This cover closes the rear part of a server supply's channel-shaped body and lets cooling air in at the rear end. Datum: body front x = 0 (rearward negative), open-edge side y = 0, underside z = 0.

Requirements:
- Stay inside 50.5 mm width, 40 mm height and x −300; meet the next cover at x −88.5.
- Rest on body flanges at z 39.24. M3 threads there: y 5, x −288.6, −210.5, −105.6.
- Lap the far wall, whose outer face is y 49.74 above z 30. Threads: z 34.6, x −288.6, −215, −105.6.
- Hold down the next cover's tongue, top at z 39.24, thread at x −93.2, y 23.8.
- Leave the 40 mm card edge free (y 5.25 to 45.25, z 5 to 6.6); the board's shoulders end at x −298.4.
- Pass 3 l/s of air, but no 6 mm rod above the board.
- Conduct to earth; screw heads flush (M3, thin 120° head, 5 mm across).
- 20,000 a year.

Top, far skirt and rear grille are one stamping of 0.76 mm DC01 steel, nickel-plated so that every screw joint also bonds it to earth. The grille is pierced flat and folded down in the die, which saves a separate end plate.

It has 11 columns of slots, 3 mm wide with 1 mm bars. Two rows are 9 mm high; the top row runs round the bend and 6.5 mm along the roof, so the bend does not cost air.

The grille stops at z 9.5, which leaves 2.9 mm over the card edge. Two feet, 1.7 mm wide, reach down to z 5 and close the corners behind the board's shoulders, 1.1 mm clear of the card edge on each side.

The skirt laps the far wall down to z 30.5. All seven screw holes are countersunk for flush heads.

CAD program (CadQuery, mm):

```python
"""Main cover."""

import cadquery as cq

L, W, H = 300, 50.5, 40
T, R = 0.76, 0.6  # 22 gauge sheet, inside bend radius
RELIEF, RELIEF_IN = 1, 1.8  # bend reliefs: width, and depth from the flange's outer face
SEAM_X, SEAM = -88.5, 0.2  # between the two covers
SKIRT_Z = 30.5
TAB_L = 9  # the grille's bent piece reaches this far along the roof from the rear face
CORNER_R = 1.2
SLOTS, SLOT_PITCH, SLOT_W, SLOT_TOP = 11, 4, 3, 6.5  # grille; its top row runs round the bend
GRILLE_Z, GRILLE_ROWS, GRILLE_BAR, GRILLE_FOOT = 9.5, (10.5, 20.5, 30.5), 1, 1.7  # lower rows
FAN_Y = 23.8
CLEAR = 3.4
SINK_D = 5.3
SINK_CONE = 120
FAR_SCREW_Z = 34.6

COVER_ON_FLANGES = [(x, 5) for x in (-288.6, -210.5, -105.6)]
COVER_ON_WALL = [(FAR_SCREW_Z, x) for x in (-288.6, -215, -105.6)]  # z, x
COVER_ON_TONGUE = [(-93.2, FAN_Y)]
BOARD_Z = 5


def block(x, y, z):
    """A box between three pairs of limits."""
    size = [abs(b - a) for a, b in (x, y, z)]
    return cq.Workplane("XY").box(*size, centered=False).translate((min(x), min(y), min(z)))


def bent(plane, edge, wall, foot):
    """Profile of bent sheet: along the top from its edge to the wall's outer face, then down to its foot."""
    way = 1 if wall > edge else -1
    outer = R + T
    return (
        plane.moveTo(edge, H)
        .lineTo(wall - way * outer, H)
        .tangentArcPoint((way * outer, -outer))
        .lineTo(wall, foot)
        .lineTo(wall - way * T, foot)
        .lineTo(wall - way * T, H - outer)
        .tangentArcPoint((-way * R, R))
        .lineTo(edge, H - T)
        .close()
    )


half = SLOTS * SLOT_PITCH / 2 + 0.8
columns = [W / 2 + SLOT_PITCH * (k - (SLOTS - 1) / 2) for k in range(SLOTS)]

cover = (
    bent(cq.Workplane("YZ", origin=(-L, 0, 0)), 0, W, SKIRT_Z)
    .extrude(SEAM_X - SEAM / 2 + L)
    .edges("|Z").edges("<Y").edges(">X")
    .fillet(CORNER_R)
    .cut(block((-L, RELIEF_IN - L), (W / 2 - half - RELIEF, W), (0, H)))
)

grille = bent(cq.Workplane("XZ", origin=(0, W / 2, 0)), TAB_L - L, -L, GRILLE_Z).extrude(half, both=True)
cover = cover.union(grille)
for s in (-1, 1):  # two feet close the corners behind the board's shoulders
    cover = cover.union(
        block((-L, T - L), (W / 2 + s * half, W / 2 + s * (half - GRILLE_FOOT)), (BOARD_Z, GRILLE_Z))
    )

top_row = (
    cq.Workplane("XY", origin=(-L, 0, GRILLE_ROWS[-1]))
    .pushPoints([(0, y) for y in columns])
    .slot2D(2 * SLOT_TOP, SLOT_W)
    .extrude(H)
)
cover = cover.cut(top_row)
for low, high in zip(GRILLE_ROWS, GRILLE_ROWS[1:]):
    row = (
        cq.Workplane("YZ", origin=(-L, 0, 0))
        .pushPoints([(y, (low + high - GRILLE_BAR) / 2) for y in columns])
        .rect(SLOT_W, high - low - GRILLE_BAR)
        .extrude(T)
        .edges("|X")
        .fillet(0.5)
    )
    cover = cover.cut(row)

cover = (
    cover.copyWorkplane(cq.Workplane("XY", origin=(0, 0, H)))
    .pushPoints(COVER_ON_FLANGES + COVER_ON_TONGUE)
    .cskHole(CLEAR, SINK_D, SINK_CONE, depth=T + 0.1)
    .copyWorkplane(cq.Workplane("ZX", origin=(0, W, 0)))
    .pushPoints(COVER_ON_WALL)
    .cskHole(CLEAR, SINK_D, SINK_CONE, depth=T + 0.1)
)

result = cover
```
